- In a robot's forearm joint, this housing supports the belt end of a hollow reducer shaft and keeps grease off the belt.
- Datum: the reducer's input face, toward the belt positive.
- It sits in a 90 mm bore with its floor at 7 mm; a 70 mm hole leads on from there.
- Eight M3 screws on an 80 mm circle, the first at 22.5°, pass through reducer and housing.
- The shaft is 40 mm, at up to 3,200 rpm. Its ball bearing, 40 × 52 × 7, lies at 36 to 43 mm, and a 1.5 mm ring must retain it.
- Shaft seal: 40 × 47 × 4.
- Two grease ports enter the bore's wall at 3 mm, at 0° and -90°.
- The pulley starts at 48 mm. Belt pull 36 N at peak plus tension, at 52.5 mm.
- 400 a year.

The belt pulls 13 mm beyond the bearing's middle, so the housing is a long barrel that carries the bearing out to the pulley. The barrel is 66 mm across and passes the 70 mm hole with 2 mm all round. A 7 mm flange is clamped between the bore's floor and the reducer, and centres on the bore.

The seal sits near the reducer, at 6 to 10 mm, so only a small room has to hold grease. That room is 50 mm across and 6 mm deep, and two 3 mm cross holes lead into it from the ports. They run between the screw holes.

The barrel's wall is 7 mm round the bearing. That takes four M3 threads on a 59 mm circle for the retaining ring, with 2 mm of metal on either side.

It is turned from 6061. Pilot and bearing seat are cut in one chucking, so the shaft runs true.

CAD program (FreeCAD, mm):

```python
"""J4 input housing."""

import math
import FreeCAD as App
import Part
from FreeCAD import Vector

X = Vector(1, 0, 0)
Z = Vector(0, 0, 1)


def on_x(x, y=0, z=0):
    return App.Placement(Vector(x, y, z), App.Rotation(Z, X))


def on_z(z, x=0, y=0):
    return App.Placement(Vector(x, y, z), App.Rotation())


def turn(angle):
    return App.Placement(Vector(0, 0, 0), App.Rotation(Z, angle))


def up(place, by):
    return place * on_z(by)


def ring(place, d, count, start=0):
    return [place * turn(start + 360 * k / count) * on_z(0, d / 2) for k in range(count)]


HERE = App.Placement()
PITCH = {2.5: 0.45, 3: 0.5, 4: 0.7, 5: 0.8, 6: 1, 8: 1.25, 10: 1.5}  # ISO 261 coarse
CLEAR = {2.5: 2.9, 3: 3.4, 4: 4.5, 5: 5.5, 6: 6.6, 8: 9}  # ISO 273 medium
FIT = 0.04  # comes off every spigot and shaft that slips into its hole; twice off the large ones
LEAD = 0.5  # lead-in chamfer
RETAINER = 1.5
BEARINGS = {"6808": (40, 52, 7)}
ABUTMENT = {name: round(outside - (outside - bore_d) / 4) for name, (bore_d, outside, _) in BEARINGS.items()}  # the hole in what an outer ring stops on
QUILL_SEALS = {"J4 belt seal": (40, 47, 4)}  # springless, for low drag


class UNIT4:
    d = 90
    long = 34
    circle = 80
    screw = 3
    count = 8
    start = 22.5


OUTPUT_PROUD = 3
NOSE_END = 142
J4_OUTPUT = NOSE_END + OUTPUT_PROUD
J4_INPUT = J4_OUTPUT - UNIT4.long
J4_BEARING = 68


class J4_HOUSING:
    flange = 7
    d = 66
    long = J4_INPUT - J4_BEARING
    circle = 59
    way = 3
    way_at = 3
    room = (50, 6)
    web = (43, 3)


class J4_RETAINER_BOLTS:
    places = ring(on_z(J4_HOUSING.long), J4_HOUSING.circle, 4)  # on the tapped face
    size = 3
    length = 8
    grip = RETAINER  # what lies under the head


J4_GREASE_WAYS = [turn(a) * on_x(UNIT4.d / 2, 0, J4_HOUSING.way_at) for a in (0, -90)]  # in the input housing, in line with the two ports


def rod(place, d, long):
    cylinder = Part.makeCylinder(d / 2, long)
    cylinder.Placement = place
    return cylinder


def turned(profile):
    """Revolves (diameter, z) corners about z."""
    points = [Vector(d / 2, 0, z) for d, z in profile]
    face = Part.Face(Part.makePolygon(points + points[:1]))
    return Part.makeSolid(face.revolve(Vector(0, 0, 0), Z, 360).Shells[0])


def flank(steps, z, inward, lead):
    """(diameter, z) corners along (diameter, length) steps, each outside edge chamfered."""
    points = []
    for k, (d, long) in enumerate(steps):
        rise = [inward * (d - steps[j][0]) / 2 if 0 <= j < len(steps) else 9 for j in (k - 1, k + 1)]
        first, last = (min(lead, r / 2, long / 4) if r > 0.4 else 0 for r in rise)
        if first > 0:
            points.append((d - 2 * inward * first, z))
        points += [(d, z + first), (d, z + long - last)]
        if last > 0:
            points.append((d - 2 * inward * last, z + long))
        z += long
    return points


def stepped(outside, inside, z=0, lead=LEAD):
    """A turned body from z upward; outside and inside are (diameter, length) steps."""
    return turned(flank(outside, z, 1, lead) + flank(inside, z, -1, lead)[::-1])


def drill(part, places, d, deep):
    return part.cut([rod(up(p, -deep), d, deep) for p in places])


def thread(part, places, size, deep):
    """Blind tapped holes, drilled two pitches deeper."""
    part = drill(part, places, size, deep)
    return drill(part, places, round(size - PITCH[size] + 0.01, 1), deep + 2 * PITCH[size])


def thread_depth(bolts):
    return math.ceil(bolts.length - bolts.grip + 2 * PITCH[bolts.size])


h, (_, outside, wide) = J4_HOUSING, BEARINGS["6808"]
wet = [h.room, QUILL_SEALS["J4 belt seal"][1:], h.web]
part = stepped(
    [(UNIT4.d - 2 * FIT, h.flange), (h.d, h.long - h.flange)],
    [*wet, (ABUTMENT["6808"], h.long - wide - sum(long for _, long in wet)), (outside, wide)],
)
part = part.cut([rod(p, CLEAR[UNIT4.screw], h.flange) for p in ring(HERE, UNIT4.circle, UNIT4.count, UNIT4.start)])
part = thread(part, J4_RETAINER_BOLTS.places, J4_RETAINER_BOLTS.size, thread_depth(J4_RETAINER_BOLTS))
part = drill(part, J4_GREASE_WAYS, h.way, UNIT4.d / 3)

result = part
Part.show(result)
```
